Inside a robot's forearm a thin shaft runs through a hollow one and drives the tool's rotation. At the wrist end it needs a gear to pass its motion sideways, at 1:1.

Counting forward from the end of the hollow shaft:

- the inner shaft is ground to 9.99 mm;
- a hardened washer, 24 mm across and 1 mm thick, lies between the hollow shaft and the gear, and the gear holds the inner shaft endways, with 0.1 mm of play at this end;
- the mating gear has module 1 and 35 teeth without shift, stands 35 mm away, and is toothed from 1.5 to 10.5 mm;
- a wall stands at 12 mm, and the chamber round the shaft is 44 mm across.

It passes 1 N m at up to 2,850 rpm, in oil. The need is 1,500 a year.

The 1:1 ratio and the 35 mm centres give 35 teeth of module 1, with tips at 37 mm. That leaves 3.5 mm to the chamber's wall.

At 1 N m the teeth carry only 57 N, so strength does not set the width. Position does: the gear is 10 mm wide, from 1.1 to 11.1 mm. It covers the mating teeth at both ends and stays 0.9 mm off the wall.

It is a plain ring with a 9.97 mm bore. The 0.02 mm of press grips about 35 N m, so a key would only weaken a thin shaft. Without a shoulder the gear can also be pressed to any place, and the fitter sets the 0.1 mm of end play with a feeler gauge.

The flat side rubs on the washer and the teeth run fast, so the gear is case-hardened 16MnCr5. The teeth are hobbed before hardening and the bore is ground after it.

The model, in build123d:

```python
"""Inner shaft gear. z = 0 is its side at the washer, 1.1 mm forward of the hollow shaft's end, and z runs forward."""

import math
from collections import namedtuple
from build123d import *

DRAFT = 1.5


def polar(radius, angle, about=(0, 0)):
    return (about[0] + radius * math.cos(math.radians(angle)), about[1] + radius * math.sin(math.radians(angle)))


def belt_corners(circles, grow=0):
    """For each circle (x, y, r) of an anticlockwise outline: the start, middle and end of its arc. A negative r is a hollow corner."""
    circles = [(x, y, r + grow) for x, y, r in circles]
    outward = [math.degrees(math.atan2(b[1] - a[1], b[0] - a[0]) - math.acos((a[2] - b[2]) / math.dist(a[:2], b[:2]))) for a, b in zip(circles, circles[1:] + circles[:1])]
    sweeps = [(outward[k] - outward[k - 1]) % math.copysign(360, c[2]) for k, c in enumerate(circles)]
    return [[polar(c[2], outward[k - 1] + share * sweeps[k], c[:2]) for share in (0, 0.5, 1)] for k, c in enumerate(circles)]


def belt(circles, grow=0):
    """The outline that a belt takes round these circles."""
    if len(circles) == 1:
        return Wire.make_circle(circles[0][2] + grow, Plane((*circles[0][:2], 0)))
    arcs = belt_corners(circles, grow)
    return Wire([edge for a, b in zip(arcs, arcs[1:] + arcs[:1]) for edge in (Edge.make_three_point_arc(*a), Edge.make_line(a[2], b[0]))])


def slab(circles, z0, z1, edge=0, draft=DRAFT, grow=0, plane=Plane.XY):
    """An outline drawn from z0 to z1 with draft, and its edge at z1 rounded."""
    ends = [plane.offset(z) * belt(circles, grow - abs(z - z0) * math.tan(math.radians(draft))) for z in (z0, z1)]
    solid = Solid.make_loft(ends, ruled=True) if draft else Solid.extrude(Face(ends[0]), plane.z_dir * (z1 - z0))
    if edge:
        solid = solid.fillet(edge, solid.faces().sort_by(Axis(plane.origin, plane.z_dir * (z1 - z0)))[-1].edges())
    return solid


def across(circles, y0, y1, edge=0, draft=DRAFT, grow=0):
    """The same for an outline in x and z, drawn along y."""
    return slab(circles, -y0, -y1, edge, draft, grow, Plane.XZ)


def along(circles, x0, x1, edge=0, draft=DRAFT, grow=0):
    """The same for an outline in y and z, drawn along x."""
    return slab(circles, x0, x1, edge, draft, grow, Plane.YZ)


def slot(a, b, width):
    return [(*a, width / 2), (*b, width / 2)]


Facing = namedtuple("Facing", "outline floor")
Pocket = namedtuple("Pocket", "outline top floor")
Bores = namedtuple("Bores", "points d top floor")  # flat-bottomed, with play
Seats = namedtuple("Seats", "points d top floor")  # fine-bored, with a lead-in
SealSeats = namedtuple("SealSeats", "points d top floor")  # fine-bored at the end of a wider way, from which a ramp leads in
Drilled = namedtuple("Drilled", "points d top depth")
Reamed = namedtuple("Reamed", "points d top depth")
Tapped = namedtuple("Tapped", "points d top depth pitch", defaults=[None])
Spigot = namedtuple("Spigot", "at d outline top floor")  # a face with a round pilot left standing on it
BackFace = namedtuple("BackFace", "at d through floor width", defaults=[8])  # on the far side of a wall, cut through its bore; if narrow, a groove in it
Groove = namedtuple("Groove", "points top")  # a shallow slot with round ends, from one point to another
GROOVE_WIDTH, GROOVE_DEPTH = 3, 1.5
COARSE = {3: 0.5, 4: 0.7, 5: 0.8, 6: 1, 8: 1.25, 10: 1.5, 12: 1.75, 16: 2}
DRILL_POINT, LEAD_IN, FACING_HEIGHT, FACING_MARGIN = 140, 0.6, 14, 4
SEAL_WAY, RAMP_ANGLE = 1, 30  # how much wider than its seat the way of a seal is


def in_space(way, point, level):
    a, b = point[:2]
    return Vector({"X": (level, a, b), "Y": (a, level, b), "Z": (a, b, level)}[way[1]])


def outward(way):
    return in_space(way, (0, 0), int(way[0] + "1"))


def seat_on(way, point, level):
    """The place of something that sits on a side, with its z pointing out of the work."""
    return Plane(in_space(way, point, level), in_space(way, (1, 0), 0), outward(way)).location


def spun(profile):
    """A profile of (radius, z) revolved about z."""
    return Solid.revolve(Face(Wire.make_polygon([(r, 0, z) for r, z in profile])), 360, Axis.Z)


def pilot_hole(cut):
    """Diameter and depth of the drill that goes before a tap or a reamer."""
    if isinstance(cut, Tapped):
        pitch = cut.pitch or COARSE[cut.d]
        return cut.d - pitch, cut.depth + 2 * pitch
    return (cut.d - 0.2, cut.depth + 1) if isinstance(cut, Reamed) else (cut.d, cut.depth)


def removed(way, cut):
    """The solids that a feature takes away."""
    out, prism = int(way[0] + "1"), {"X": along, "Y": across, "Z": slab}[way[1]]
    if isinstance(cut, Facing):
        return [prism(cut.outline, cut.floor, cut.floor + out * FACING_HEIGHT, draft=0, grow=FACING_MARGIN)]
    if isinstance(cut, Pocket):
        return [prism(cut.outline, cut.floor, cut.top, draft=0)]
    if isinstance(cut, Groove):
        return [prism(slot(*cut.points, GROOVE_WIDTH), cut.top - out * GROOVE_DEPTH, cut.top + out * GROOVE_WIDTH, draft=0)]
    if isinstance(cut, Spigot):
        return [prism(cut.outline, cut.floor, cut.top, draft=0, grow=FACING_MARGIN).cut(prism([(*cut.at, cut.d / 2)], cut.floor, cut.top, draft=0))]
    if isinstance(cut, BackFace):
        return [prism([(*cut.at, cut.d / 2)], cut.floor, cut.floor - out * cut.width, draft=0)]
    r = cut.d / 2
    if isinstance(cut, (Bores, Seats, SealSeats)):
        mouth = {Bores: [(r, 0)], Seats: [(r, -LEAD_IN), (r + LEAD_IN, 0)], SealSeats: [(r, -SEAL_WAY / 2 / math.tan(math.radians(RAMP_ANGLE))), (r + SEAL_WAY / 2, 0)]}[type(cut)]
        profile = [(0, -abs(cut.top - cut.floor)), (r, -abs(cut.top - cut.floor)), *mouth, (0, 0)]
    else:
        d, depth = pilot_hole(cut)
        widened = [] if isinstance(cut, Drilled) else [(d / 2, -cut.depth), (r, -cut.depth)]
        profile = [(0, -depth - d / 2 / math.tan(math.radians(DRILL_POINT / 2))), (d / 2, -depth), *widened, (r, 0), (0, 0)]
    return [seat_on(way, point, cut.top) * spun(profile) for point in cut.points]


def machine(sides):
    """Cuts the features of each side from the part that is being built."""
    for way, cuts, tilt in sides:
        add([Rot(*tilt).inverse() * solid for cut in cuts for solid in removed(way, cut)], mode=Mode.SUBTRACT, clean=False)


Turned = namedtuple("Turned", "start outside inside chamfer taper", defaults=[(), 0.5, 0])
BORE_CHAMFER = 0.5


def stepped(start, steps, edge, side):
    """The corners (radius, z) of a row of steps, each outer corner chamfered. side: 1 for the outside, -1 for a bore."""
    points, z = [], start
    for k, (d, end) in enumerate(steps):
        before, after = (min(edge, (end - z) / 2, max(math.floor(5 * side * round(d - steps[j][0], 2)) / 20, 0)) if 0 <= j < len(steps) else min(edge, 0.5 + d / 100) for j in (k - 1, k + 1))
        before, after = (c if c > 0.25 and d else 0 for c in (before, after))
        points += [(d / 2 - side * before, z), (d / 2, z + before), (d / 2, end - after), (d / 2 - side * after, end)]
        z = end
    return list(dict.fromkeys(points))


def tapered(shape, corners):
    return [(r - shape.taper / 2 * max(shape.outside[0][1] - z, 0), z) for r, z in corners]


def turn(shape):
    """Revolves a turned piece's half section."""
    bore = shape.inside or [(0, shape.outside[-1][1])]
    with BuildSketch(Plane.XZ) as half:
        Polygon(*tapered(shape, stepped(shape.start, shape.outside, shape.chamfer, 1)), *reversed(stepped(shape.start, bore, BORE_CHAMFER, -1)), align=None)
    revolve(half.sketch, Axis.Z)


class Gear(namedtuple("Gear", "module teeth shift topped", defaults=[0, 0])):
    """topped: so many modules are turned off the tips."""

    @property
    def tip(self):
        return round(self.module * (self.teeth + 2 * (1 + self.shift - self.topped)), 2)

    def centres(self, other):
        return self.module * (self.teeth + other.teeth) / 2

    def half_tooth(self, radius, backlash):
        """Half the angle that a tooth takes at this radius, in degrees."""
        pressure = math.radians(20)
        there = math.acos(min(self.module * self.teeth / 2 * math.cos(pressure) / radius, 1))
        thickness = math.pi / 2 + 2 * self.shift * math.tan(pressure) - backlash / self.module
        return math.degrees(thickness / self.teeth + math.tan(pressure) - pressure - math.tan(there) + there)

    def meshing(self, other, phase, direction):
        """How far this gear is turned to mesh with another, which is turned by phase and sees it in that direction."""
        return direction + 180 - (180 - (direction - phase) * other.teeth) / self.teeth


BACKLASH = 0.04  # off each straight tooth, when hard


def tooth_outline(gear, thinner=BACKLASH):
    """Involute flanks as arcs, with a tooth on +x. The tips stand a little beyond the blank, which sets them."""
    root, top = gear.tip / 2 - (2.25 - gear.topped) * gear.module, gear.tip / 2 + 0.05
    foot = max(root, gear.module * gear.teeth / 2 * math.cos(math.radians(20)))
    radii = [foot + (top - foot) * share for share in ((0, 0.15, 0.35, 0.65, 1) if gear.teeth < 20 else (0, 0.5, 1))]
    sides = [[polar(r, 360 * k / gear.teeth + way * gear.half_tooth(r, thinner)) for r in (root, *radii)] for k in range(gear.teeth) for way in (-1, 1)]
    flanks = [Edge.make_three_point_arc(*side[i:i + 3]) for side in sides for i in range(1, len(radii), 2)]
    feet = [Edge.make_line(*side[:2]) for side in sides if foot > root]
    lands = [Edge.make_line(sides[k - 1][-(k % 2)], side[-(k % 2)]) for k, side in enumerate(sides)]
    return Face(Wire([*flanks, *feet, *lands]))


def toothed(shape):
    """From where to where the largest step runs."""
    k = shape.outside.index(max(shape.outside))
    return shape.outside[k - 1][1] if k else shape.start, shape.outside[k][1]


PRESS = 0.03


def over(d):
    """A journal that a bearing's ring is pressed on."""
    return round(d + 0.01 + (d / 3000 if d >= 30 else 0), 2)


TRANSFER_WHEEL = Gear(1, 61)
INPUT_GEAR = Gear(1, 35)
OUTER_WHEEL, INNER_WHEEL, OUTER_GEAR, INNER_GEAR = (Turned(0, [(gear.tip, width)], [(shaft - PRESS, width)], 0) for gear in (TRANSFER_WHEEL, INPUT_GEAR) for shaft, width in ((over(20), 9), (10, 10)))
shape = INNER_GEAR
gear = INPUT_GEAR
sides = ()
key = None
wedge = None

with BuildPart() as piece:
    turn(shape)
    machine(sides)
    if key:
        with BuildSketch(Plane.XY.offset(shape.start)):
            Rectangle(shape.inside[0][0] / 2 + key.proud, key.width, align=(Align.MIN, Align.CENTER))
        extrude(amount=shape.outside[-1][1] - shape.start, mode=Mode.SUBTRACT)
    if wedge:
        (low, high), thick = (z + beyond for z, beyond in zip(toothed(shape), (-1, 1))), wedge.thickest
        sections = [Pos(0, 0, z) * tooth_outline(gear, wedge.thinner(thick - wedge.way * abs(z - thick))).outer_wire() for z in (low, thick, high)]
        add(slab([(0, 0, gear.tip)], low, high, draft=0) - Solid.make_loft(sections, ruled=True), mode=Mode.SUBTRACT, clean=False)
    elif gear:
        extrude(Pos(0, 0, shape.start - 1) * tooth_outline(gear), shape.outside[-1][1] - shape.start + 2, dir=(0, 0, 1), mode=Mode.INTERSECT, clean=False)

result = piece.part
```
